A robot draws its cooling air upward through a perforated sheet with a 60 mm fan. The perforations cover 63 x 148 mm, centred on the fan's axis, and are much wider than the fan. This part leads air from the whole field to the fan, and keeps warm air inside the robot from running back into it. Four posts with M3 threads stand on the perforated sheet at the corners of a 50 mm square round the axis, and end 10 mm above it. The fan has a 57 mm bore and sits on top with a soft gasket, held by screws that go down into the posts. The only load is the fan's weight, about 40 g. 200 a year are needed.

The perforated field has to be boxed in, so I fold a shallow tray and turn it upside down. Inside it measures 67 x 152 mm, 2 mm beyond the outermost holes on every side.

It rests on the posts, which sets the 10 mm of height through which air reaches the fan from the far holes. The skirts hang down 9.8 mm. The 0.2 mm left over is there so that the posts, not the skirts, carry the part, and is too narrow to leak much. It doesn't make sure of it: a folded skirt can come out 0.2 to 0.3 mm too long, and then touches the perforated sheet. That does no harm, as the screws need to spring the sheets by only 0.1 mm or so to pull the part down onto the posts. The corners are left open as narrow slits, not welded.

A 57 mm hole matches the fan's bore, and four 4 mm holes pass its M3 screws, with play for posts that are welded on. The same four screws hold fan, gasket and shroud. With so little load, 1.5 mm 5052 is stiff enough; it is laser cut, folded on four sides and left bare.

CAD program (OpenSCAD, mm):

```openscad
// Fan shroud. Covers the whole intake, so that the fan draws outside air only. It lies on four bosses at z = 0.

$fn = 96;

THIN = 1.5;
BOSS_H = 10;
FAN_PITCH = 50;
FAN_BORE = 57;
SHROUD_L = 67;  // inside
SHROUD_W = 152;
WIDE_3 = 4;  // M3 clearance holes that meet a weldment

skirt = 0.2 - BOSS_H;
eps = 0.1;

// One face of the folded sheet, from skirt to skirt, with bends of radius r.
function fold(span, r) =
    let (c = span / 2 - THIN, step = 360 / $fn)
    concat(
        [[-c - r, skirt]],
        [for (a = [180 : -step : 90]) [-c + r * cos(a), -THIN + r * sin(a)]],
        [for (a = [90 : -step : 0]) [c + r * cos(a), -THIN + r * sin(a)]],
        [[c + r, skirt]]
    );

function reversed(points) = [for (i = [len(points) - 1 : -1 : 0]) points[i]];

// A folded sheet. The inside radius is the thickness of the sheet.
module strip(span, width) {
    linear_extrude(width - 2 * THIN, center = true)
        polygon(concat(fold(span, 2 * THIN), reversed(fold(span, THIN))));
}

difference() {
    union() {
        rotate([90, 0, 0]) strip(SHROUD_L, SHROUD_W);
        rotate([90, 0, 90]) strip(SHROUD_W, SHROUD_L);
    }
    translate([0, 0, -eps]) {
        cylinder(d = FAN_BORE, h = THIN + 2 * eps);
        for (x = [-1, 1], y = [-1, 1])
            translate([x * FAN_PITCH / 2, y * FAN_PITCH / 2, 0])
                cylinder(d = WIDE_3, h = THIN + 2 * eps);
    }
}
```
